- Closes the front of an air cylinder, guides and seals the 16 mm piston rod, and takes the piston's stop load of 1,257 N.
- Datum: the body's front face. The bore is 42 mm to 7 mm deep, then 41 mm to 16 mm deep, with a 30 degree lead-in.
- A retaining ring bears on the part at 5.7 mm deep; inside its lugs a 30 mm circle is free.
- Air enters the 41 mm bore from 12.5 mm inward; outside 36 mm diameter nothing may cover it.
- It holds a U-cup 16 x 22 x 3, a bronze bush 16 x 18 x 8 and an O-ring 38 x 1.5.
- A soft bumper, 3 mm thick, snaps on at the inner side; its lip is 21 mm in bore and 1 mm thick.
- The moving plate stops 6 mm in front of the datum.
- 3,000 a year; clean, dry hall.

Stacking seal, bush and gasket behind the ring would lengthen the cylinder. So the U-cup sits in a 26 mm snout that passes through the ring, using depth that is otherwise empty. The snout ends 0.5 mm inside the front face.

The part is turned from 6061-T6, with rim, bush seat and all grooves in one chucking so that rod and bore share an axis, and then anodised.

The disc is 6.8 mm thick and stops at 12.5 mm, where the air enters. Its 41.9 mm rim bears on the ring. The gasket groove leaves 1.15 mm for the 1.5 mm cord, a 23% squeeze.

The bush is pressed 8 mm deep from the inner side, partly inside the 2 mm boss that holds the bumper. The boss is 22.4 mm over a 21 mm undercut, which leaves 1.5 mm of wall round the bush. There is no wiper, which the clean hall allows.

CAD program (build123d, mm):

```python
"""Collar. z = 0 is the snout's front end, 0.5 mm inside the body's front face; +z points into the cylinder."""

from math import radians, tan
from build123d import *

EDGE = 0.3
LEAD_ANGLE = 30
RING_BORE = 42
SEAT_D = 41
GASKET_DEPTH = 1.15
GASKET_W = 2.1
ROD_BUSH_D = 18
ROD_BUSH_L = 8
COLLAR_T = 6.8
COVER_PLAY = 0.1
COVER_RIM = 1.1
COVER_GROOVE = 2.6
SNOUT_D, SNOUT_L, ROD_HOLE_D = 26, 5.2, 16.5  # the rod seal's housing stands out through the retaining ring
CUP_D = 22
CUP_GROOVE_W = 3.5
CUP_WALL = 1.2
BOSS_D, BOSS_H, UNDERCUT_D, UNDERCUT_W = 22.4, 2, 21, 1.1  # the bumper snaps over this boss
COLLAR_L = SNOUT_L + COLLAR_T + BOSS_H
RIM_D, COVER_D = RING_BORE - COVER_PLAY, SEAT_D - COVER_PLAY
LEAD = tan(radians(LEAD_ANGLE))
COVER_CONE = COVER_RIM + (RIM_D - COVER_D) / 2 / LEAD
UP = (Align.CENTER, Align.CENTER, Align.MIN)


def rims(piece, d, *heights):
    """The round edges of diameter d at these heights on a turned piece."""
    return [e for e in piece.edges().filter_by(GeomType.CIRCLE)
            if abs(2 * e.radius - d) < 1e-3 and any(abs(e.arc_center.Z - z) < 1e-3 for z in heights)]


def plain_ring(outer, inner, length):
    with BuildPart() as ring:
        Cylinder(outer / 2, length, align=UP)
        Hole(inner / 2)
    return ring.part


def cover_disc(thickness):
    """The retaining ring bears on the disc's own z = 0, at the snout's root, and the cone behind the rim stops at the seat's lead-in."""
    groove = plain_ring(SEAT_D, SEAT_D - 2 * GASKET_DEPTH, GASKET_W)
    with BuildPart() as disc:
        with BuildSketch(Plane.XZ):
            Polygon((0, 0), (RIM_D / 2, 0), (RIM_D / 2, COVER_RIM), (COVER_D / 2, COVER_CONE),
                    (COVER_D / 2, thickness), (0, thickness), align=None)
        revolve()
        chamfer(rims(disc, RIM_D, 0) + rims(disc, COVER_D, thickness), EDGE)
        with Locations((0, 0, COVER_GROOVE)):
            add(groove, mode=Mode.SUBTRACT)
    return disc.part


def bumper_boss():
    with BuildPart() as boss:
        Cylinder(UNDERCUT_D / 2, UNDERCUT_W, align=UP)
        with Locations((0, 0, UNDERCUT_W)):
            Cylinder(BOSS_D / 2, BOSS_H - UNDERCUT_W, align=UP)
        chamfer(rims(boss, BOSS_D, BOSS_H), EDGE)
    return boss.part


disc, boss = cover_disc(COLLAR_T), bumper_boss()
with BuildPart() as collar:
    Cylinder(SNOUT_D / 2, SNOUT_L, align=UP)
    with Locations((0, 0, SNOUT_L)):
        add(disc)
    with Locations((0, 0, COLLAR_L - BOSS_H)):
        add(boss)
    with Locations((0, 0, COLLAR_L)):
        CounterBoreHole(ROD_HOLE_D / 2, ROD_BUSH_D / 2, ROD_BUSH_L)
    chamfer(rims(collar, SNOUT_D, 0) + rims(collar, ROD_BUSH_D, COLLAR_L), EDGE)
    with Locations((0, 0, CUP_WALL)):
        Cylinder(CUP_D / 2, CUP_GROOVE_W, align=UP, mode=Mode.SUBTRACT)

result = collar.part
```
